A small oil-filled shock absorber needs something to keep its shaft central, so that the seal isn't pushed to one side.

- The shaft is 3 mm stainless steel and slides up to 31 mm.
- The guide sits in a round pocket, 5.5 mm across and 4.8 mm deep, in the shock's aluminium nose.
- A 3 x 1.5 mm O-ring lies at the pocket's inner end. A screwed cap with a 3.5 mm hole closes the outer end.
- It must drop in by hand, and it can't be greased later.
- Silicone oil wets it from inside, dust and water from outside.
- 20,000 a year.

The shaft rubs here at every bump, so I choose acetal, which slides on steel without grease and moulds accurately. A turned bronze bush would also run, but at 20,000 a year a moulded ring takes less work.

The bore is 3.2 mm, which gives the shaft 0.2 mm of play. The outside is 5.4 mm, so the ring drops into its pocket. With a length of 2.9 mm and the 1.5 mm O-ring behind it, 0.4 mm of the pocket's depth is left for the squeezed O-ring to spread into, so the cap doesn't crush it.

One detail comes from moulding. The gate leaves a small stub, which on a plain ring would either stand out and jam in the pocket or spoil the bore. A flat 0.4 mm deep on the outside takes the stub, and leaves 0.7 mm of wall behind it.

The model, in CadQuery:

```python
"""Shock guide."""

import cadquery as cq

RUN = 0.2
GUIDE_T = 2.9
SEAL_D = 5.5

GUIDE_FLAT = 2.3

guide = (
    cq.Workplane("XY")
    .circle((SEAL_D - 0.1) / 2)
    .circle((3 + RUN) / 2)
    .extrude(GUIDE_T)
)

# this flat keeps the gate's stub clear of the pocket's wall
flat = (
    cq.Workplane("XY", origin=(GUIDE_FLAT, 0, 0))
    .box(3 - GUIDE_FLAT, 4, GUIDE_T, centered=(False, True, False))
)

result = guide.cut(flat)
```
